- Face of a humanoid robot that receives visitors: a pale courtier's mask with slit eyes and no mouth, smooth at arm's length.
- Datum: the middle of the head at eye height, in the upright plane where face and skull meet.
- The head's outline there is about 125 mm wide, and runs from some 40 mm above the datum to the chin, 97 mm below.
- The skull has four M3 clearance holes facing forward: x ±42, z -59, and x ±46, z 9. Screws come from behind.
- A stereo camera is held inside: body 76 x 18 mm, its front 26 mm ahead of the datum. Two lenses, 62 mm apart, stand 12 mm out of it and taper from 8 to 4 mm. They must see out without being noticed.
- Indoors; no load but handling. One a year.

A free-form face with fine relief, made once, suits resin printing: the layers are fine enough to sand and paint, and no mould is needed.

Each eye is a slit of 26 x 5 mm, slanted by 6°, with a lens tip inside it. Behind the eyes the mask is solid back to the camera's front, which gives a flat pad to bond the camera to. Two bores, 0.3 mm wider than the lenses, line it up.

Elsewhere the shell follows a 3 mm wall, with its hollow set 5 mm farther back. Otherwise the eye sockets, up to 5 mm deep, would thin the wall just below the camera's pad. The chin is solid for its lowest 12 mm.

Four blocks, 10 mm high, carry brass M3 inserts for the screws from behind. The inserts are bonded in, because this resin does not melt and they cannot be set with heat.

The part in FreeCAD (millimetres):

```python
"""Mask. The origin lies 483 below the brief's datum and 26 behind it; z points up, and the face looks toward -y."""

import math
import FreeCAD as App
import Part
from FreeCAD import Vector

Y = Vector(0, 1, 0)
LEFT, RIGHT = 1, -1
SIDES = {LEFT: "left", RIGHT: "right"}
CROWN = 525  # height of the top of the head above the origin
CLEARANCE = {3: 3.4, 4: 4.5, 5: 5.5, 6: 6.6}


def drill(shape, places, diameter, depth):
    return shape.cut([Part.makeCylinder(diameter / 2, depth, p, -Y) for p in places])


def slab(x0, x1, y0, y1, z0, z1):
    return Part.makeBox(abs(x1 - x0), abs(y1 - y0), abs(z1 - z0), Vector(min(x0, x1), min(y0, y1), min(z0, z1)))


NECK_TOP = 400
HEAD_ROWS = [(386, 14, -52, -14), (390, 27, -64, 14), (400, 42, -71, 56), (420, 55, -75, 72), (447, 62, -77, 82), (474, 65, -78, 84),
             (494, 61, -75, 76), (509, 50, -64, 60), (519, 34, -44, 40), (CROWN, 12, -18, 16)]  # z, half width, front, back
HEAD_FULLNESS, HEAD_WALL, MASK_SPLIT = 2.3, 3, -26
EYE_X, EYE_Z, EYE_LENGTH, EYE_OPEN, EYE_SLANT = 31, 483, 26, 5, 6
NOSE_TIP, NOSE_ROOT, NOSE_HEIGHT, NOSE_HALF, BROW_Z, SOCKET = 457, 493, 14, 9, 495, 5
MASK_SCREWS = [Vector(s * x, MASK_SPLIT, z) for s in SIDES for x, z in ((42, 424), (46, 492))]
MASK_BOSS = 10
INSERT, INSERT_LENGTH, INSERT_BOND, INSERT_ROOM = 4, 6, 0.1, 9  # M3, brass
CAMERA, CAMERA_Y = (76, 10, 18), -52  # its front
LENS = [(0, 0), (8, 0), (8, 8), (4, 12), (0, 12)]  # each lens's tip stands in an eye's slit, and sees 87 by 58 degrees past its edges
LENS_SEATS = [Vector(s * EYE_X, CAMERA_Y, EYE_Z) for s in SIDES]


def insert_holes(shape, places, bond=0):
    shape = drill(shape, places, INSERT + bond, INSERT_LENGTH)
    return drill(shape, places, CLEARANCE[3], INSERT_ROOM)


def between(rows, z):
    """The row at z, on smooth curves that never overshoot the given ones."""
    k = min(max(sum(r[0] <= z for r in rows) - 1, 0), len(rows) - 2)
    rates = [[(v - u) / (b[0] - a[0]) for u, v in zip(a, b)] for a, b in zip(rows, rows[1:])]
    slopes = [rates[0], *([2 * p * q / (p + q) if p * q > 0 else 0 for p, q in zip(a, b)] for a, b in zip(rates, rates[1:])), rates[-1]]
    h = rows[k + 1][0] - rows[k][0]
    t = (z - rows[k][0]) / h
    return [(1 + 2 * t) * (1 - t) ** 2 * a + t * (1 - t) ** 2 * h * p + t * t * (3 - 2 * t) * b + t * t * (t - 1) * h * q
            for a, b, p, q in zip(rows[k], rows[k + 1], slopes[k], slopes[k + 1])]


def oval(z, half, front, back, fullness, count=24, relief=None):
    """A closed, full oval at z. With a relief, its points crowd toward the front."""
    points = []
    for k in range(count):
        angle = 2 * math.pi * (k / count - 0.5)
        angle -= 0.72 * math.sin(angle) * bool(relief)
        u, v = math.sin(angle), math.cos(angle)
        size = (abs(u) ** fullness + abs(v) ** fullness) ** (-1 / fullness)
        x, y = half * u * size, (front + back - (back - front) * v * size) / 2
        points.append(Vector(x, y - (relief(x, z) if relief and v > 0 else 0), z))
    curve = Part.BSplineCurve()
    curve.interpolate(Points=points, PeriodicFlag=True, Parameters=[float(k) for k in range(count + 1)])
    return Part.Wire([curve.toShape()])


def face_relief(x, z):
    """How far nose, brows and eye sockets stand out of the plain head."""
    bell = lambda u: math.exp(-u * u)
    along = min(max((NOSE_ROOT - z) / (NOSE_ROOT - NOSE_TIP), 0), 1)
    nose = NOSE_HEIGHT * along * bell(x / (NOSE_HALF * (0.55 + 0.45 * along))) * (bell((NOSE_TIP - z) / 4.5) if z < NOSE_TIP else 1)
    return nose - SOCKET * bell((abs(x) - EYE_X + 6) / 17) * bell((z - EYE_Z - 1) / (7 if z > EYE_Z else 13)) + 1.5 * bell((abs(x) - EYE_X) / 22) * bell((z - BROW_Z) / 5)


def head_body(wall=0, face=False):
    low, high, count = HEAD_ROWS[0][0] + wall, CROWN - wall, 41 if face else 21
    sections = []
    for k in range(count):
        t = k / (count - 1)
        z = low + (high - low) * (0.55 * t + 0.45 * (1 - math.cos(math.pi * t)) / 2)
        _, half, front, back = between(HEAD_ROWS, HEAD_ROWS[0][0] + (z - low) * (CROWN - HEAD_ROWS[0][0]) / (high - low))
        sections.append(oval(z, half - wall, front + wall, back - wall, HEAD_FULLNESS, 48 if face else 24, face_relief if face else None))
    return Part.makeLoft(sections, True, False, False, 8)


def make_lens(play=0):
    """A lens that points toward -y."""
    points = [Vector((d and d + play) / 2, -(z and z + play / 2), 0) for d, z in LENS]
    return Part.Face(Part.makePolygon(points + points[:1])).revolve(Vector(0, 0, 0), Y, 360)


room = head_body(HEAD_WALL).translated(Vector(0, SOCKET, 0))
room = room.cut(slab(-80, 80, -90, 100, 380, NECK_TOP - 2))  # the chin is solid
for p in MASK_SCREWS:
    room = room.cut(slab(p.x - math.copysign(MASK_BOSS / 2, p.x), math.copysign(80, p.x), -90, 0,
                         p.z - MASK_BOSS / 2, p.z + MASK_BOSS / 2))
room = room.cut(slab(-80, 80, -90, CAMERA_Y, EYE_Z - CAMERA[2] / 2, EYE_Z + CAMERA[2] / 2))  # the camera's pad

mask = head_body(face=True).cut(room)
mask = mask.cut(slab(-100, 100, MASK_SPLIT, 120, 370, 540))
for place in LENS_SEATS:
    mask = mask.cut(make_lens(0.3).translated(place))
for s in SIDES:
    slant = math.radians(s * EYE_SLANT)
    center = Vector(s * EYE_X, CAMERA_Y - 6, EYE_Z)
    major = Vector(math.cos(slant), 0, math.sin(slant)) * (EYE_LENGTH / 2)
    minor = Vector(-math.sin(slant), 0, math.cos(slant)) * (EYE_OPEN / 2)
    eye = Part.Ellipse(center + major, center + minor, center).toShape()
    mask = mask.cut(Part.Face(Part.Wire([eye])).extrude(Vector(0, -50, 0)))
mask = insert_holes(mask, MASK_SCREWS, INSERT_BOND)

result = mask
Part.show(result)
```
